- Joins the elbow bend of a robot arm to its first wrist housing and carries the wiring inside. 1,500 a year.
- Datum: the bend's shoulder, z = 0, with z along the tube.
- Elbow end: the bend has a neck of Ø93 outside and Ø84 bore, from z = 0 to 14. Twelve radial M4 countersunk screws pass through it at z = 7, every 30° from 15°.
- Wrist end: the housing's shoulder is at z = 277.5. A spigot of Ø66.88 reaches back 16.5 mm from it, with twelve M3 threads at z = 269, at the same angles.
- A 17 mm wide rubber band covers each ring of screws. Skins to meet: Ø96 at the elbow, Ø75 at the wrist.
- Loads: bending up to 107 Nm at the elbow, twist about 18 Nm.
- Indoors, 0 to 50 °C, splashed.

The two ends differ by 21 mm in diameter, and everything on the part is round, so I turn it from thick 6061-T6 tube and leave the extruded Ø66 bore as it is. The long wall is Ø75 outside and 4.5 mm thick. At 107 Nm it sees 107,000 / 16,600 = 6.5 MPa, so stiffness and room for threads matter more than strength.

At the elbow a Ø83.88 spigot slides into the neck, and a step at z = 14 seats on the neck's end. The spigot is about 9 mm thick, enough for M4 threads cut right through. A short Ø96 collar follows, then an R22 flare down to the wall, which keeps the change of section gentle.

At the wrist the tube becomes a sleeve, Ø67 inside and Ø72.6 outside. Its 2.8 mm wall takes the M3 countersinks, which go about 2 mm deep. Both band seats lie below the skin, so the bands fill them. Most of the stock outside the long wall becomes chips, which is the price of a one-piece flare.

CAD program (OpenSCAD, mm):

```openscad
// Forearm tube.

$fn = 180;

FOREARM = 390.5;
UPPER_OFFSET = 141;  // the tubes' axes, beside J1
FOREARM_OFFSET = 11;
SINK = 0.3;  // a countersunk head lies so far under a round skin
COUPLING_SLIP = 0.06;
LEAD_IN = 0.4;
BRANCH_STEP = 0.5;  // a branch is so much slimmer than its barrel, on the radius
BAND = 17;

// J3
MEDIUM_R = 48.5;
MEDIUM_END = -58;
MEDIUM_SEAM = 4;
MEDIUM_SHOULDER = MEDIUM_END - MEDIUM_SEAM;  // of the link at the joint's output

// J4 to J6
SMALL_R = 38;

// Couplings: a sleeve over a spigot, held by a ring of countersunk radial screws
ROOT_OUTER_R = 46.5;
ROOT_FIT_R = 42;
ROOT_LENGTH = 14;
ROOT_COUNT = 12;
ROOT_THREAD = 4;

TIP_OUTER_R = 36.3;
TIP_FIT_R = 33.5;
TIP_LENGTH = BAND;
TIP_COUNT = 12;
TIP_CLEARANCE = 3.4;
TIP_SUNK_HEAD = 6.72;  // ISO 10642

WRIST_1_BRANCH = 45;
BEND_LEG = UPPER_OFFSET - FOREARM_OFFSET + MEDIUM_SHOULDER;  // both legs of the elbow bend
FOREARM_LENGTH = FOREARM - BEND_LEG - WRIST_1_BRANCH;
FOREARM_COLLAR = 6;
BROW_ROUND = 1.5;
FLARE_ROUND = 22;
FOREARM_BORE_R = 33;

flare_r = MEDIUM_R - BRANCH_STEP;
tube_r = SMALL_R - BRANCH_STEP;
eps = 0.2;

function arc(centre, r, from, to, steps) =
    [for (i = [0 : steps])
        let (a = from + (to - from) * i / steps)
        centre + r * [cos(a), sin(a)]];

// From the root's shoulder: spigot, land for the band, collar, flare, the long wall, and a sleeve at the tip.
module tube_section() {
    spigot = ROOT_FIT_R - COUPLING_SLIP;
    brow = BAND + FOREARM_COLLAR;
    seat = FOREARM_LENGTH - TIP_LENGTH - 1;
    foot = 0.5;
    flare_top = brow + flare_r - tube_r;

    polygon(concat(
        [
            [TIP_FIT_R, seat],
            [FOREARM_BORE_R, seat - 1],
            [FOREARM_BORE_R, foot + LEAD_IN],
            [FOREARM_BORE_R + LEAD_IN, foot],
            [spigot - LEAD_IN, foot],
            [spigot, foot + LEAD_IN],
            [spigot, ROOT_LENGTH],
            [ROOT_OUTER_R, ROOT_LENGTH],
            [ROOT_OUTER_R, BAND],
            [flare_r - LEAD_IN, BAND],
            [flare_r, BAND + LEAD_IN]
        ],
        arc([flare_r - BROW_ROUND, brow - BROW_ROUND * tan(22.5)], BROW_ROUND, 0, 45, 6),
        arc([tube_r + FLARE_ROUND, flare_top + FLARE_ROUND * tan(22.5)], FLARE_ROUND, 225, 180, 16),
        [
            [tube_r, FOREARM_LENGTH - BAND],
            [TIP_OUTER_R, FOREARM_LENGTH - BAND],
            [TIP_OUTER_R, FOREARM_LENGTH - LEAD_IN],
            [TIP_OUTER_R - LEAD_IN, FOREARM_LENGTH],
            [TIP_FIT_R + LEAD_IN, FOREARM_LENGTH],
            [TIP_FIT_R, FOREARM_LENGTH - LEAD_IN]
        ]
    ));
}

// Places round a cylinder; their z looks outward.
module spokes(count, r, z) {
    for (k = [0 : count - 1])
        rotate([0, 0, (k + 0.5) * 360 / count])
            translate([r, 0, z])
                rotate([0, 90, 0])
                    children();
}

module spigot_hole() {
    depth = ROOT_FIT_R - FOREARM_BORE_R + 0.3;
    translate([0, 0, -depth])
        cylinder(d = ROOT_THREAD, h = depth + eps, $fn = 48);
}

module sleeve_hole() {
    depth = TIP_OUTER_R - TIP_FIT_R + 0.3;
    r = TIP_CLEARANCE / 2;
    sunk_r = TIP_SUNK_HEAD / 2 + SINK;
    rotate_extrude($fn = 48)
        polygon([
            [0, eps],
            [sunk_r + eps, eps],
            [r, r - sunk_r],
            [r, -depth],
            [0, -depth]
        ]);
}

difference() {
    rotate_extrude() tube_section();
    spokes(ROOT_COUNT, ROOT_FIT_R, ROOT_LENGTH / 2) spigot_hole();
    spokes(TIP_COUNT, TIP_OUTER_R, FOREARM_LENGTH - TIP_LENGTH / 2) sleeve_hole();
}
```
